When a circuit breaker interrupts up to 80 kA, hot gas rises from each pole through a shaft of steel plates, and a lid on that shaft has to let it out upward, cooled, while it holds the plates down. The shaft's flange has two M5 screws on its centre line, 127 apart; its opening, 69 wide and 105 long, begins 11.5 behind the front screw, and 4 below the flange's face lies a loose baffle, to be clamped round its edge, with vents within 6 of the middle and from 24 to 29 on each side. The poles stand at 95 pitch, a control plug ends 7 ahead of the front screw, and three lids a breaker make 75,000 a year.

Hot gas and soot rule out metal and most thermoplastics here, so the lid is pressed from BMC, a glass-filled polyester that doesn't melt and insulates one pole from the next. It is 89 wide, which leaves 6 between neighbours at 95 pitch, and 140 long.

A rim 4 deep enters the shaft with about 0.3 of play a side. It centres the lid and presses on the baffle's edge, so the same two screws hold lid, baffle and plates.

Inside the rim the lid is hollow, 63 x 99 and 12 deep. In these 74 cm³ the gas spreads and cools before it leaves by 24 slots of 17 x 4.5 in the roof. The slots lie between 7.5 and 24.5 from the middle, beside the baffle's vents but for an overlap of up to 0.5 with the outer ones, so nearly all the gas has to turn on its way.

The roof is 4 thick. The screws' heads sink into seats 4 deep, with 8 mm of solid material under them. All upright faces have draft, and the tool parts at the flange's face.

The model, in build123d:

```python
"""Chute lid, where it stands in the breaker: x runs across from the pole's middle, y back and z up.

The face of the shaft's flange is at z = 356, and the front screw at y = 157.
"""

from functools import cache
from math import radians, tan
from build123d import *

def span(middle, size):
    return (middle - size / 2, middle + size / 2)


def inset(ends, by):
    return (ends[0] + by, ends[1] - by)


O = (0, 0)
DRAFT = 0.5
CLEAR = {3: 3.4, 4: 4.5, 5: 5.5, 6: 6.6, 8: 9, 10: 11}
CASE_FRONT = 150
CASE_REAR = 290
CASE_Z = (68, 352)
CHUTE_X = 39.5
CHUTE_Y = (164.5, 277.5)
CHUTE_WALL = 4
CHUTE_SCREWS = (157, 284)
SPLITTER_Z = (268, 350)
SPLITTER_TABS = (-16, 16)
BAFFLE_T = 2
CUT = Mode.SUBTRACT
AXES = {"x": (1, 0, 0), "y": (0, 1, 0), "z": (0, 0, 1)}


def point(axis, at, along):
    return {"x": (along, *at), "y": (at[0], along, at[1]), "z": (*at, along)}[axis]


def toward(axis, at, start, end):
    """A plane at start whose normal looks toward end."""
    return Plane(point(axis, at, start), x_dir=AXES["y" if axis == "x" else "x"], z_dir=Vector(AXES[axis]) * (end - start))


def rounds(axis, places, d, start, end, mode=Mode.ADD, draft=0):
    """Bosses or holes of diameter d at start; draft narrows them toward end."""
    length, foot = abs(end - start), (Align.CENTER, Align.CENTER, Align.MIN)
    with Locations([toward(axis, at, start, end).location for at in places]):
        if draft:
            Cone(d / 2, d / 2 - length * tan(radians(draft)), length, align=foot, mode=mode)
        else:
            Cylinder(d / 2, length, align=foot, mode=mode)


def holes(axis, places, d, start, end, draft=0):
    rounds(axis, places, d, start, end, CUT, draft)


def drafted(axis, u, v, start, end, mode=Mode.ADD, radius=0, draft=DRAFT, places=(O,), edge=0):
    """Pads or pockets that span u and v at start and narrow toward end (or widen, if draft is negative); edge rounds the narrow end."""
    if draft < 0:
        grown = abs(end - start) * tan(radians(draft))
        u, v, start, end = inset(u, grown), inset(v, grown), end, start
    with BuildPart(mode=Mode.PRIVATE) as pad:
        with BuildSketch() as foot:
            Rectangle(u[1] - u[0], v[1] - v[0])
            if radius:
                fillet(foot.vertices(), radius)
        extrude(amount=abs(end - start), taper=abs(draft))
        if edge:
            fillet(pad.faces().sort_by(Axis.Z)[-1].edges(), edge)
    with Locations([toward(axis, (sum(u) / 2 + a, sum(v) / 2 + b), start, end).location for a, b in places]):
        add(pad.part, mode=mode)


@cache
def make_chute_lid():
    seat, across, rim = CASE_Z[1] + CHUTE_WALL, span(0, 2 * CHUTE_X), SPLITTER_Z[1] + BAFFLE_T
    screws = [(0, y) for y in CHUTE_SCREWS]
    with BuildPart() as lid:
        drafted("z", inset(across, -5), (CASE_FRONT + 0.5, CASE_REAR + 0.5), seat, seat + 12, radius=4, edge=1)
        drafted("z", inset(across, CHUTE_WALL + 1.3), inset(CHUTE_Y, CHUTE_WALL + 0.3), seat, rim, radius=2)
        drafted("z", inset(across, CHUTE_WALL + 4), inset(CHUTE_Y, CHUTE_WALL + 3), rim, seat + 8, CUT, 2, edge=1.5)  # cooling space
        drafted("z", span(0, 17), span(sum(CHUTE_Y) / 2, 4.5), seat + 12, seat + 8, CUT, 0, 2, [(x, (k - 5.5) * 8) for x in SPLITTER_TABS for k in range(12)])
        holes("z", screws, CLEAR[5], seat + 8, seat, DRAFT)
        holes("z", screws, 9.8, seat + 12, seat + 8, 1)
    return lid.part


result = make_chute_lid()
```
